Driven wheels of a 1.2 kg toy robot need grip on hard floors and quiet running. This tyre goes on a moulded plastic rim without glue.

- Rim seat: 33 mm wide, 81.9 mm across at the inboard end and 81.3 at the outboard end, with a flange 84.8 mm across inboard. Outboard there is no flange, only the wheel's cover, 81 mm across, which snaps into the rim after the tyre is on.
- Six keys lie along the seat at 60 degrees, 0.9 mm high, 2.5 wide at the inboard end and 1.9 at the outboard end.
- Rolling diameter: 90 mm, which sets the robot's height.
- The wheel carries up to 6 N and passes up to 0.2 N m, both ways.
- The wheel arch leaves a radius of 48 mm.
- It must not creep round the rim or come off in a child's hands.
- Number needed: 100,000 a year.

Grip without glue calls for a soft material that holds itself on. TPE does both while the robot drives, and moulds like any other plastic. The bore is 0.9 mm smaller in radius than the rim, so the tyre is stretched by about 2 % and clamps the seat. It follows the seat's slight taper.

The clamp alone does not keep the tyre on in a child's hands. TPE of Shore A 60 has a modulus of about 3.5 MPa, so 2 % of stretch in a section of 2.65 x 33 mm gives a tension of 6.1 N. That presses on the seat with 2 pi x 6.1 = 38 N in all, and at a friction of 0.5 the tyre would slide off outboard at about 19 N. EN 71-1 pulls at a toy's parts with up to 90 N. So before the wheel is made, its cover must get an edge 85 mm across and 1.5 mm thick, which overlaps the tyre's end as the flange does inboard, and snaps that hold the 90 N; the cover's designer is asked for both. On the rim the tyre's end is 84.8 mm across, so the edge covers it. Edge and flange stop a slide only. Fingers that pinch the blocks may still lift the tyre over one of them, because nothing but the clamp holds it down; this must be tried on the first wheels.

Clamping alone could creep, so six keyways, up to 2.6 mm wide and about 1 deep in the free tyre, clear the 0.9 mm keys and take the torque: 0.2 N m at a radius of 41 mm is 4.9 N, or 0.8 N for each key.

The carcass is 2.65 mm thick. On it stand four rows of 26 blocks, staggered so that one row's gap meets the next row's block and the wheel runs evenly. They reach a radius of 44.15 mm in the free tyre, and their sides slope by 12 degrees. The rim's stretch lifts them by about 0.85 mm, to the 45 mm that the wheel needs; blocks moulded at 45 would make it roll at 91.7 mm, not 90. The carcass's outside, the ridges and the keyways' floors are moulded lower by the same 0.85 mm. Four radial slides form the tread; the blocks near a slide's edges are undercut, but soft enough to give. Two low ridges run round the middle.

The model, in FreeCAD:

```python
"""Tyre. Modelled along the axle, about its middle. Its bore is 2 % under the rim, which stretches it."""

import math
import FreeCAD as App
import Part
from FreeCAD import Vector

WHEEL_R, TREAD_R, RIM_R, BLOCKS, STRETCH = 45, 43.4, 40.8, 26, 0.9
LIFT = 0.85  # the rim's stretch lifts the tread by this much, so the free tyre is drawn lower
TYRE_IN, TYRE_OUT = 51, 84

O, Y, Z = Vector(0, 0, 0), Vector(0, 1, 0), Vector(0, 0, 1)


def tan(degrees):
    return math.tan(math.radians(degrees))


def rib(x0, x1, y0, y1, z0, z1, draft):
    """A block of this size at z0, drafted towards z1."""
    (x0, x1), less = sorted((x0, x1)), (z1 - z0) * tan(draft)
    # a wedge narrows along y, so it is stood up
    wedge = Part.makeWedge(x0, z0, -y1, less - y1, x0 + less, x1, z1, -y0, -y0 - less, x1 - less)
    return wedge.rotated(O, Vector(1, 0, 0), 90)


half, tread = (TYRE_OUT - TYRE_IN) / 2, TREAD_R - LIFT

side = [(tread + 0.1, 0.5), (tread + 1.1, 0.6), (tread + 1.1, 1.6), (tread + 0.2, 1.8), (tread - 0.3, half - 0.8), (tread - 1, half)]
profile = [(RIM_R - STRETCH + 0.15, -half), *[(r, -z) for r, z in side[::-1]], *side, (RIM_R - STRETCH - 0.15, half)]
points = [Vector(r, 0, z) for r, z in profile]
tyre = Part.Face(Part.makePolygon(points + points[:1])).revolve(O, Z, 360)

rows = [(way * z0, way * z1, shift + (way < 0) / 2) for z0, z1, shift in ((2.8, 8.4, 0), (10.4, 15.6, 0.5)) for way in (1, -1)]
blocks = []
for z0, z1, shift in rows:
    block = rib(-z0, -z1, -3.2, 3.2, tread - 0.9, WHEEL_R - LIFT - 0.08, 12).rotated(O, Y, 90)
    blocks += [block.rotated(O, Z, (k + shift) * 360 / BLOCKS) for k in range(BLOCKS)]
tyre = tyre.multiFuse(blocks).removeSplitter()

keyway = rib(RIM_R - 2, RIM_R + 1.1 - LIFT, -1.3, 1.3, -half, half, 0.55)
tyre = tyre.cut([keyway.rotated(O, Z, 60 * k) for k in range(6)])  # keyways

result = tyre
Part.show(result)
```
